Inside a disinfection robot, cold hydrogen peroxide mist has to rise from a flexible hose to the distributor in the head, with as little as possible to catch droplets. Heights are above the floor: the hose, of 52 mm bore, comes from a pipe of 50 mm bore and ends at 1,040; the distributor's socket has a 53.3 mm bore from 1,318 to 1,344, with an O-ring of 2 mm section at 1,328 in a groove 56.2 mm in diameter. On the way the part passes openings of 64 and 59 mm, it is pushed up into the socket blind, and 300 are made a year.

Peroxide mist wets the whole inside, so I use 316 stainless tube, cut to length and passivated. Its bore is 50 mm, the same as the pipe below, and runs through without a step. Condensed liquid can run back down.

The outside is 53 mm. It enters the socket with 0.15 mm all round, squeezes the O-ring from 2 to 1.6 mm, stretches the 52 mm hose a little and passes the narrower opening with 3 mm to spare on each side.

The 327 mm length reaches from 25 mm inside the hose to 2 mm below the socket's end. The end therefore does not stand up into the distributor, where it would dam condensed liquid, and the hose takes up errors in height.

As the O-ring cannot be seen during assembly, the upper end has a turned lead-in, 0.8 mm deep over 2.5 mm. Its tip passes inside the ring before touching it. The 1.5 mm wall leaves 0.7 mm there.

The part in build123d (millimetres):

```python
"""Mist duct, upright; z = 0 is its lower end, 1015 above the floor."""

from build123d import *

HEAD_SPLIT = 1288
DUCT_D, DUCT_WALL, DUCT_TOP, DUCT_LEAD = 53, 1.5, HEAD_SPLIT + 54, (0.8, 2.5)  # 50 bore, with a lead-in for the O-ring
DUCT_Z = 1015


def outline(*corners):
    """A polygon from corners (u, v) or (u, v, radius)."""
    with BuildSketch(mode=Mode.PRIVATE) as shape:
        Polygon(*(c[:2] for c in corners), align=None)
        for c in corners:
            if c[2:] and c[2] > 0:
                fillet(shape.vertices().sort_by_distance((*c[:2], 0))[0], c[2])
    face = shape.sketch.face()
    return face if face.normal_at().Z > 0 else -face


def turned(*profile):
    """A body of revolution about z from points (r, z) or (r, z, radius)."""
    with BuildPart(mode=Mode.PRIVATE) as p:
        with BuildSketch(Plane.XZ):
            add(outline(*profile))
        revolve(axis=Axis.Z)
    return p.part


DUCT_L = DUCT_TOP - DUCT_Z
DUCT_NOSE = [(DUCT_D / 2 - DUCT_LEAD[0], DUCT_L), (DUCT_D / 2, DUCT_L - DUCT_LEAD[1])]

result = turned((DUCT_D / 2 - DUCT_WALL, 0), (DUCT_D / 2 - DUCT_WALL, DUCT_L), *DUCT_NOSE, (DUCT_D / 2, 0))
```
